Four plug-in fingers of a prosthetic hand need a common carrier. Coordinates: x towards the thumb, y towards the back, z towards the fingertips, zero at the wrist base.

Finger seats (x, y, z): 29, −1.7, 72.5; 7.3, −0.3, 75; −13, −2.3, 70; −31, −4.5, 65. From its y, each finger's foot reaches 6 mm forward and 12.5 mm back, 15 mm wide. Below the seat hangs a tang 9 × 10 mm, corners 3.2 mm, 7.5 mm long, centred 5 mm behind y. It has an M3 thread along y, 4.7 mm below the seat, and sits on 1.5 mm of contacts whose lead leaves downwards.

The frame offers two posts with M3 threads at (−2.85, 1, 60) and (−22, −0.5, 55), the step between them held to 0.015 mm, and a plate at y = 12.5 with M3 screws at (x, z) 18.6, 68.6; −3, 67; −22.4, 62.6. The ends of two M3 cover screws stand 0.2 mm out of the plate's front at 7, 65 and −13, 63.5, and need room.

Loads: 314 N backwards on one finger, 56 mm above its seat; 883 N upwards in all. 300 a year.

A hooked finger tips backwards on its seat with 314 × 0.056 = 17.6 N m. The rear edge of its foot is the pivot, and the M3 screw, 12.5 mm in front at the tang's face, holds it down with 1.4 kN. The wall it crosses is 4.7 mm thick: 1,400 / (3 × 4.7) = 100 MPa, which aluminium 7075 bears.

Each seat is 10 mm high with a socket 9 mm deep, the tang plus its contacts, and 0.08 mm of play. A 4.2 mm hole in the floor lets the lead out.

Webs join the seats. Two of them stand on the frame's posts, where counterbores leave 4 mm under the screw heads. The step between those two faces is held to 0.015 mm, so both bear.

Four sockets at four heights must agree with each other, so the part is milled in one piece, then anodised.

The model, in build123d:

```python
"""Knuckle bridge. Four seats, each with a socket for a finger's tang."""

import math
from collections import namedtuple
from build123d import *

Bore = namedtuple("Bore", "kind d at way deep blind pitch", defaults=[False, None])  # kind: drill, ream, tap, seat or sink
Finger = namedtuple("Finger", "name x y z length tip")
PX = (1, 0, 0)
PY = (0, 1, 0)
MY = (0, -1, 0)
PZ = (0, 0, 1)
MZ = (0, 0, -1)
COARSE = {1.6: 0.35, 2: 0.4, 2.5: 0.45, 3: 0.5, 4: 0.7, 8: 1.25}
LEAD_IN = 0.3
LONG = 42.5
SHORT = 34
TIP_SHORTER = 3.5
FINGERS = [Finger("index", 29, -1.7, 96, LONG, 0), Finger("middle", 7.3, -0.3, 98.5, LONG, 0),
           Finger("ring", -13, -2.3, 93.5, LONG, TIP_SHORTER), Finger("little", -31, -4.5, 88.5, SHORT, TIP_SHORTER)]
BLOCK_W = 15
BLOCK_FRONT = -6
BLOCK_ROUND = 4.5
BLOCK_BASE = -23.5
TANG_W = 9
TANG_DEPTH = 10
TANG_Y = 5
TANG_R = 3.2
SEAT_H = 10
SEAT_SCREW = 4.7
SOCKET = 9
SEAT_PLAY = 0.08
SEAT_HEAD_Y = BLOCK_FRONT + 1.3
PLUG_HOLE = (4.2, 6.8)
FRAME_FRONT = 12.5
TIES = [(-2.85, 1, 60), (-22, -0.5, 55)]
TIE_GRIP = 4
BRIDGE_SCREWS = [(18.6, 68.6), (-3, 67), (-22.4, 62.6)]  # they centre the bridge once it has settled on the two posts
BRIDGE_WEBS = [3, -3, -4.5]  # the front of each web between two seats
COVER_SCREWS = [(7, 65), (-13, 63.5), (0.5, 9)]


def outline(points):
    """A face through corners (u, v), or (u, v, radius) where they are rounded."""
    if sum(a[0] * b[1] - b[0] * a[1] for a, b in zip(points, [*points[1:], points[0]])) < 0:
        points = points[::-1]
    face = Face(Wire.make_polygon([(p[0], p[1], 0) for p in points]))
    for p in points:
        if len(p) > 2:
            face = face.fillet_2d(p[2], [min(face.vertices(), key=lambda v: math.dist((v.X, v.Y), p[:2]))])
    return face


def oblong(u0, u1, v0, v1, r=0):
    return outline([(u, v, r) if r else (u, v) for u, v in ((u0, v0), (u1, v0), (u1, v1), (u0, v1))])


def rod(d, at, way, length):
    return Solid.make_cylinder(d / 2, length, Plane(at, z_dir=way))


def prism(face, axis, start, end):
    """The face drawn out along x (it lies in y, z), y (x, z) or z (x, y)."""
    plane, way = {"x": (Plane.YZ, PX), "y": (Plane.XZ, PY), "z": (Plane.XY, PZ)}[axis]
    return Solid.extrude((plane * face).translate(Vector(way) * start), Vector(way) * (end - start))


def spun(profile):
    """The solid of a profile (radius, z) about z."""
    return Solid.revolve(Plane.XZ * outline(profile), 360, Axis.Z)


def pitch_of(bore):
    return bore.pitch or COARSE[bore.d]


def pilot_of(bore):
    """Diameter and depth of the drill that goes before a tap or a reamer."""
    if bore.kind == "tap":
        return bore.d - pitch_of(bore), bore.deep + 1.6 * pitch_of(bore)
    return bore.d - 0.2, bore.deep + 0.6


def bored(table):
    """What a table of bores takes away. Threads are plain, at their major diameter."""
    cuts = []
    for bore in table:
        if bore.kind == "sink":
            cuts.append(Solid.make_cone(bore.d / 2, 0.2, bore.d / 2 - 0.2, Plane(bore.at, z_dir=bore.way)))
            continue
        cuts.append(rod(bore.d, bore.at, bore.way, bore.deep))
        if bore.kind == "ream":
            cuts.append(Solid.make_cone(bore.d / 2 + LEAD_IN, bore.d / 2 - 0.1, LEAD_IN + 0.1, Plane(bore.at, z_dir=bore.way)))
        if bore.blind and bore.kind in ("tap", "ream"):
            r, deep = pilot_of(bore)[0] / 2, pilot_of(bore)[1]
            cuts.append(Plane(bore.at, z_dir=bore.way) * spun([(0, 0), (r, 0), (r, deep), (0, deep + r * math.tan(math.radians(20)))]))
    return cuts


def tang_section(play=0.0):
    return oblong(-TANG_W / 2 - play / 2, TANG_W / 2 + play / 2, TANG_Y - TANG_DEPTH / 2 - play / 2, TANG_Y + TANG_DEPTH / 2 + play / 2, TANG_R + play / 2)


def seat_z(finger):
    return finger.z + BLOCK_BASE


def seat_section(finger, grow=0.0):
    """The outline of the finger's foot, carried back to the frame; its outer corner is bevelled at the hand's edges."""
    half, front, back, r = BLOCK_W / 2 + grow, finger.y + BLOCK_FRONT - grow, FRAME_FRONT + grow, BLOCK_ROUND + grow
    corner = lambda side, bevel: [(finger.x + side * half, back - bevel, 1.5), (finger.x + side * (half - bevel), back)] if bevel else [(finger.x + side * half, back)]
    return outline([(finger.x - half, front, r), (finger.x + half, front, r), *corner(1, 2.5 * (finger is FINGERS[0])), *corner(-1, 5 * (finger is FINGERS[-1]))[::-1]])


BRIDGE_BORES = [*[Bore(kind, d, (x, y, z + 15), MZ, deep, kind == "seat") for x, y, z in TIES for kind, d, deep in (("seat", 5.8, 15 - TIE_GRIP), ("drill", 3.4, 15))],
                *[Bore("seat", 6.2, (f.x, f.y + BLOCK_FRONT, seat_z(f) - SEAT_SCREW), PY, SEAT_HEAD_Y - BLOCK_FRONT, True) for f in FINGERS],
                *[Bore("drill", 3.2, (f.x, f.y + BLOCK_FRONT, seat_z(f) - SEAT_SCREW), PY, TANG_Y - BLOCK_FRONT) for f in FINGERS],
                *[Bore("drill", PLUG_HOLE[0], (f.x, f.y + PLUG_HOLE[1], seat_z(f) - SEAT_H), PZ, SEAT_H - SOCKET) for f in FINGERS],
                *[Bore("seat", 4, (x, FRAME_FRONT, z), MY, 1, True) for x, z in COVER_SCREWS[:2]], *[Bore("tap", 3, (x, FRAME_FRONT, z), MY, 6, True) for x, z in BRIDGE_SCREWS]]

with BuildPart() as part:
    for f in FINGERS:
        with BuildPart():
            add(prism(seat_section(f), "z", seat_z(f) - SEAT_H, seat_z(f)))
            add(prism(outline([(f.x - BLOCK_W / 2, seat_z(f) - SEAT_H, 2), (f.x + BLOCK_W / 2, seat_z(f) - SEAT_H, 2), (f.x + BLOCK_W / 2, 90), (f.x - BLOCK_W / 2, 90)]), "y", -20, FRAME_FRONT), mode=Mode.INTERSECT)
    for (a, b), front in zip(zip(FINGERS, FINGERS[1:]), BRIDGE_WEBS):
        low = min(seat_z(a), seat_z(b))
        add(prism(oblong(b.x + TANG_W / 2, a.x - TANG_W / 2, low - SEAT_H + (2.5 if front > 0 else 0), low), "y", front, FRAME_FRONT))
    add([prism(tang_section(SEAT_PLAY).translate((f.x, f.y, 0)), "z", seat_z(f) - SOCKET, 90) for f in FINGERS], mode=Mode.SUBTRACT)
    add(bored(BRIDGE_BORES), mode=Mode.SUBTRACT)

result = part.part
```
